A microscope head of 15 kg moves 152 mm up and down a column. Design the slide between them; its optical axis hangs 112 mm in front.

Datum: the slide's front face, mid-width, at the lower end; y back, z up.

- Front: head plate, M5 at x ±33 in six rows from z 97 to 224; 5 mm dowels at x 0, z 78 and 208.
- Back: two roller ways, 12 wide, 11 deep, 290 long, seated at y 8 with outer faces at x ±37. M3 at x ±32.5, z 145 ±38.1 and ±114.3. They need sideways preload.
- Nut arm: meets y 8 at x 0, M4 at z 128 and 144.
- Scale's read head: on x 50, M4 at y 11, z 138 and 196.
- Column's face: y 20. On its left a stop box begins at x -50, y 18, and the slide passes it.

Twelve a year.

The slide has to hold two roller ways parallel and squeeze them together. It is milled from 6061-T6 plate, 100 x 290 x 18 mm, and anodised. The back stays 2 mm off the column.

One channel, 74 mm wide and 10 deep, takes both ways and is cut in one holding, so that their seats agree. It leaves cheeks 13 mm wide. The right way rests against its cheek. Through the left cheek, four M4 set screws level with the way's own screws push the other way inward and preload the rollers.

The floor is 8 mm thick. The ways' M3 threads are blind and 5.8 mm deep, or 11.6 turns, so the front face stays whole there. The head plate's M5 holes go right through. The nut arm's M4 heads are sunk 4.5 mm, so that the head plate lies flat over them.

The left rear edge would graze the stop box, so it has a 1.5 mm chamfer. Eight more M5 holes lie above the head plate's.

The model, in FreeCAD:

```python
"""Z slide, in the column's coordinates: the brief's datum lies at x 0, y 117, z 1137."""

import math
import FreeCAD as App
import Part
from FreeCAD import Vector

RIGHT, LEFT, BACK, FRONT = Vector(1, 0, 0), Vector(-1, 0, 0), Vector(0, 1, 0), Vector(0, -1, 0)


def about(half, middle=0):
    return (middle - half, middle + half)


def row(first, pitch, count):
    return tuple(first + k * pitch for k in range(count))


def spread(pitch, count):
    return row(-pitch * (count - 1) / 2, pitch, count)


def grid(xs, ys, zs):
    """Every point with one of these x, y and z."""
    xs, ys, zs = (v if isinstance(v, tuple) else (v,) for v in (xs, ys, zs))
    return [Vector(x, y, z) for x in xs for y in ys for z in zs]


QUARTER, QUARTER_PITCH = 6.35, 1.27  # 1/4-20 UNC
PITCH = {2: 0.4, 3: 0.5, 4: 0.7, 5: 0.8, 6: 1, 8: 1.25, 12: 1.75, QUARTER: QUARTER_PITCH}
CLEAR = {3: 3.4, 4: 4.5, 5: 5.5, 6: 6.6, QUARTER: 7, 8: 9}
TAP_DRILL, POINT = {3: 2.5, 4: 3.3, 5: 4.2, 6: 5, 8: 6.8, 12: 10.2}, math.tan(math.radians(31)) / 2  # a drill's point, in diameters
COUNTERBORE = {3: 6.5, 4: 8, 5: 10, 6: 11, QUARTER: 11}
DOWEL_TIGHT = 4.98
GRID = 25.4
Z_RANGE = (-55, 97)  # the slide's travel, down and up from where it is drawn
COLUMN_W = 100
Z_SHOULDER = 1390
Z_SHELF = Z_SHOULDER + 2
Z_BUMPER_L = 7
Z_ARM_H = 30
Z_ARM_LOW = Z_SHELF - Z_BUMPER_L - Z_RANGE[1] - Z_ARM_H
Z_ARM_MID = Z_ARM_LOW + Z_ARM_H / 2
Z_ARM_SCREWS = about(8, Z_ARM_MID)
SLIDE_FRONT, SLIDE_FLOOR, SLIDE_BACK, SLIDE_ZS, SLIDE_CHAMFER = 117, 125, 135, (1137, 1427), 1.5
WAY_X = 24.5
WAY_W = 12
WAY_H = 11
WAY_HOLE = 8
WAY_OUTER = WAY_X + 0.5 + WAY_W
HEAD_PLATE_XS, HEAD_PLATE_ROWS = about(33), row(1361, -GRID, 10)
HEAD_PLATE_USED = HEAD_PLATE_ROWS[:6]
Z_ARM_SINK = 4.5
SPARE_XS = about(16)
HEAD_PLATE_DOWELS, PRELOAD_Y = (0, (1215, 1345)), SLIDE_FLOOR + WAY_H / 2
WAY_Z = sum(SLIDE_ZS) / 2
WAY_HOLES = spread(3 * GRID, 4)
WAY_SCREWS = tuple(WAY_Z + z for z in WAY_HOLES)
Z_READ_SCREWS = (128, (1275, 1333))


def holes(body, d, depth, places, way):
    return body.cut([Part.makeCylinder(d / 2, depth, p, way) for p in places])


def cones(body, mouth, tip, depth, places, way):
    return body.cut([Part.makeCone(mouth / 2, tip / 2, depth, p, way) for p in places])


def drillings(body, d, depth, places, way):
    """Blind holes that end in the drill's point."""
    body = holes(body, d, depth, places, way)
    return cones(body, d, 0, POINT * d, [p + way * depth for p in places], way)


def taps(body, size, depth, places, way, past=3):
    """Blind tapped holes, drilled `past` pitches deeper than their thread."""
    body = drillings(body, TAP_DRILL[size], depth + past * PITCH[size], places, way)
    return holes(body, size, depth, places, way)


def counterbores(body, size, depth, sink, places, way):
    """Clearance holes for cap screws whose heads bear `sink` under the face."""
    body = holes(body, CLEAR[size], depth, places, way)
    return holes(body, COUNTERBORE[size], sink, places, way)


def make_z_slide():
    floor, cheek = SLIDE_FLOOR - SLIDE_FRONT, COLUMN_W / 2 - WAY_OUTER
    side = COLUMN_W / 2
    outline = [
        (-side, SLIDE_FRONT),
        (side, SLIDE_FRONT),
        (side, SLIDE_BACK),
        (WAY_OUTER, SLIDE_BACK),
        (WAY_OUTER, SLIDE_FLOOR),
        (-WAY_OUTER, SLIDE_FLOOR),
        (-WAY_OUTER, SLIDE_BACK),
        (-side + SLIDE_CHAMFER, SLIDE_BACK),  # it passes the column's stop station
        (-side, SLIDE_BACK - SLIDE_CHAMFER),
    ]
    points = [Vector(x, y, SLIDE_ZS[0]) for x, y in outline]
    profile = Part.Face(Part.makePolygon(points + points[:1]))
    slide = profile.extrude(Vector(0, 0, SLIDE_ZS[1] - SLIDE_ZS[0]))

    spare = row(HEAD_PLATE_ROWS[0] + GRID, GRID, 2)
    slide = holes(slide, 5, floor, grid(HEAD_PLATE_XS, SLIDE_FRONT, HEAD_PLATE_USED) + grid((*HEAD_PLATE_XS, 0), SLIDE_FRONT, spare) + grid(SPARE_XS, SLIDE_FRONT, sum(spare) / 2), BACK)
    slide = taps(slide, 3, 5.8, grid(about(WAY_X + WAY_HOLE), SLIDE_FLOOR, WAY_SCREWS), FRONT, past=1.6)
    slide = holes(slide, DOWEL_TIGHT, floor, grid(HEAD_PLATE_DOWELS[0], SLIDE_FRONT, HEAD_PLATE_DOWELS[1]), BACK)
    slide = counterbores(slide, 4, floor, Z_ARM_SINK, grid(0, SLIDE_FRONT, Z_ARM_SCREWS), BACK)
    slide = holes(slide, 4, cheek, grid(COLUMN_W / 2, *Z_READ_SCREWS), LEFT)
    slide = holes(slide, 4, cheek, grid(-COLUMN_W / 2, PRELOAD_Y, WAY_SCREWS), RIGHT)  # set screws, locked with compound, preload the rollers
    return slide


result = make_z_slide()
Part.show(result)
```
